- Stiffens a 3 mm plastic deck under eight push buttons and carries a joystick. 30,000 a year, indoors.
- Datum: case centre, x rearward, y left; depths below the deck's underside (mm).
- Bosses for 2.9 mm tapping screws, 7.5 deep: x -11/70 with y 25/138; x -11/57 with y -162.
- Buttons, barbs 31.3 across just under the deck: (3.3, -18), (43.3, -25.5); x 17.3, y -52.5/-89.3/-126.1; x 57.3, y -60/-96.8/-133.6.
- Supporting posts from below, tops 1.5 deep: (21.3, -30.8), (37.3, -74.6), (37.3, -111.4).
- Joystick at (29.5, 89): top face 9 deep, 18.2 mm locating collar, M4 screws from below on 40 (x) by 84 (y).
- Case bosses to clear, 7.2 across: (70, 0), (70, -160).
- Free room: x -19 to 79.
- Loads: 100 N on a button; 5.5 Nm from the joystick.

The buttons want support right against the deck, while the joystick hangs 7.5 mm lower. One sheet does both if it steps. I use 1.5 mm DC01 steel, which fills the gap between deck and posts exactly, and bend it with 1.5 mm inside radii at y -156 and 16. It is stamped, formed and tapped in the die, then zinc plated.

The button holes are 32.5 mm, 0.6 mm clear of the barbs on each side, so the buttons still catch on the deck. The webs between them are at least 4.3 mm, nearly three times the sheet's thickness, which suits punching.

An 18.5 mm hole locates the joystick's collar. Sheet of 1.5 mm holds only two turns of M4, so the four holes are drawn up into collars 1.4 mm high. That gives 2.9 mm of thread and saves loose nuts. A 9 mm hole clears one case boss and a notched corner the other.

The model, in OpenSCAD:

```openscad
/*
Control plate. x and y run from the case's centre; z runs up from the plate's lowest face, 9 mm below the deck's underside.
*/

$fn = 96;

WALL = 3;
DECK = 56.5;
CEILING = DECK - WALL;
FRONT_ROW = -62;
REAR_ROW = 70;
POST_Y = 160;
POSTS = [for (x = [FRONT_ROW, REAR_ROW], y = [-POST_Y, 0, POST_Y]) [x, y]];  // case screws
MOUNT_Z = 46;
CORD_Y = 145;
CORD_NECK = 7;
LEVER_AT = [29.5, 89];
ROWS = [[17.3, -52.5], [57.3, -60]];
COLUMN_PITCH = 36.8;
FIRST_COLUMN = [-14, 34.5];
BUTTONS = [for (row = ROWS) each concat(
    [row + FIRST_COLUMN],
    [for (i = [0:2]) row - [0, i * COLUMN_PITCH]]
)];
PLATE_T = 1.5;
BODY_FIXINGS = [40, 84];
PLATE_BOX = [-18, -169, 77, 145];
PLATE_R = 6;
PLATE_NOTCH = [64, -151];  // the notch clears a case screw's boss
FIELD = [-156, 16];  // between these the plate steps up and lies against the deck, under the buttons
RISE = CEILING - MOUNT_Z;
BEND_R = 1.5;
LEVER_RIBS = [25, CORD_Y - CORD_NECK];
PLATE_SCREWS = concat(
    [for (x = [PLATE_BOX[0] + 7, REAR_ROW], y = LEVER_RIBS) [x, y]],
    [for (x = [PLATE_BOX[0] + 7, PLATE_NOTCH[0] - 7]) [x, PLATE_BOX[1] + 7]]
);
LEVER_SCREWS = [for (i = [-1, 1], j = [-1, 1])
    LEVER_AT + [i * BODY_FIXINGS[0] / 2, j * BODY_FIXINGS[1] / 2]];
LEVER_THREAD = 4;
COLLAR_H = 1.4;
PLATE_HOLES = [[PLATE_SCREWS, 3.6], [BUTTONS, 32.5], [[LEVER_AT], 18.5], [[POSTS[4]], 9]];  // the buttons' barbs pass and catch on the deck

x0 = PLATE_BOX[0];
y0 = PLATE_BOX[1];
x1 = PLATE_BOX[2];
y1 = PLATE_BOX[3];
start = FIELD[0];
end = FIELD[1];
notch_x = PLATE_NOTCH[0];
notch_y = PLATE_NOTCH[1];
t = PLATE_T;
margin = 10;
eps = 0.01;

// the space under the plate, seen along x, grown by gap; its bends stay concentric
module space_below(gap = 0) {
    offset(r = BEND_R + gap)
        offset(r = -(2 * BEND_R + t))
            offset(delta = BEND_R + t) {
                translate([y0 - margin, -margin])
                    square([y1 - y0 + 2 * margin, margin]);
                translate([start + t, -eps])
                    square([end - start - 2 * t, RISE + eps]);
            }
}

module plate() {
    translate([x0 - eps, 0, 0])
        rotate([90, 0, 90])
            linear_extrude(x1 - x0 + 2 * eps)
                difference() {
                    space_below(t);
                    space_below();
                }
}

module collars() {
    for (at = LEVER_SCREWS)
        translate([at[0], at[1], t - eps])
            cylinder(d = LEVER_THREAD + t, h = COLLAR_H + eps);
}

// rectangle with one corner radius at its low y and another at its high y
module rounded_box(low, high, r_low, r_high) {
    hull() {
        for (x = [low[0] + r_low, high[0] - r_low])
            translate([x, low[1] + r_low]) circle(r_low);
        for (x = [low[0] + r_high, high[0] - r_high])
            translate([x, high[1] - r_high]) circle(r_high);
    }
}

module outline() {
    translate([0, 0, -eps])
        linear_extrude(RISE + t + 2 * eps)
            difference() {
                offset(r = -BEND_R) offset(delta = BEND_R) {
                    rounded_box([x0, y0], [notch_x, y1], PLATE_R, PLATE_R);
                    rounded_box([x0, notch_y], [x1, y1], BEND_R, PLATE_R);
                }
                for (holes = concat(PLATE_HOLES, [[LEVER_SCREWS, LEVER_THREAD]]))
                    for (at = holes[0])
                        translate(at) circle(d = holes[1]);
            }
}

intersection() {
    union() {
        plate();
        collars();
    }
    outline();
}
```
